A drone's satellite antenna contains its compass, so it stands above the canopy, away from the heavy currents. Design the post that carries it. 200 a year.

Heights are from the floor of the foot's socket.
- Below: a socket 10.1 mm across and 24 mm deep. An M4 screw enters it from the front, 16 mm up, and must keep the post from turning or lifting out.
- Above: the antenna, 60 g, 82 mm across and 13 mm high, with its underside at 157 mm. Its socket is 10 mm deep and 10.1 mm across, with a flat 4.05 mm from the axis that faces front. The post is glued into it, and the two leave the foot together.
- The compass must point the same way after every removal, and nothing magnetic may stand near it.
- A careless hand may push the antenna sideways with 50 N.
- The antenna's lead runs outside the post.

The post is a length of 10 x 6 mm tube in 7075-T6, which is not magnetic. It is sawn to 167 mm: 157 up to the antenna and 10 inside it.

Two small cuts set the heading. At the top, a flat 10 mm long and 4 mm from the axis fits the antenna's socket; it takes 1 mm of the 2 mm wall. At the bottom, a 4.1 mm hole through the front wall, 16 mm up, takes the end of the M4 screw. Both face front, so they are milled in one clamping and the compass cannot be fitted askew. Glue keeps the antenna on the post, and the M4 screw keeps the post in the foot.

A 50 N push at the antenna's top acts 146 mm above the rim of the foot: 7,300 N mm / 85 mm³ = 86 MPa, far below the alloy's yield. Anodising protects it from the spray.

CAD program (FreeCAD, mm):

```python
"""Mast."""

import FreeCAD as App
import Part
from FreeCAD import Vector

ARM_Z = 630
HULL_H, PLATE_T = 68, 2
DECK_Z = ARM_Z + HULL_H / 2 + PLATE_T
MAST_D = 10
MAST_BORE = 6
HEIGHT = 872
DISC = (82, 13)
DISC_SEAT, MAST_FLAT, MAST_SEAT, MAST_KEY, MAST_KEY_HOLE = 10, 4, 24, 8, 4.1  # a flat clocks the compass on the mast, and a cross screw the mast in its foot
FOOT_H = 60
MAST_Z = DECK_Z + FOOT_H - MAST_SEAT
MAST_L = HEIGHT - DISC[1] + DISC_SEAT - MAST_Z

mast = Part.makeCylinder(MAST_D / 2, MAST_L)
bore = Part.makeCylinder(MAST_BORE / 2, MAST_L)
key_hole = Part.makeCylinder(MAST_KEY_HOLE / 2, MAST_D, Vector(0, 0, MAST_SEAT - MAST_KEY), Vector(0, -1, 0))
flat = Part.makeBox(2 * MAST_D, MAST_D - MAST_FLAT, DISC_SEAT, Vector(-MAST_D, -MAST_D, MAST_L - DISC_SEAT))

result = mast.cut(bore).cut(key_hole).cut(flat)
Part.show(result)
```
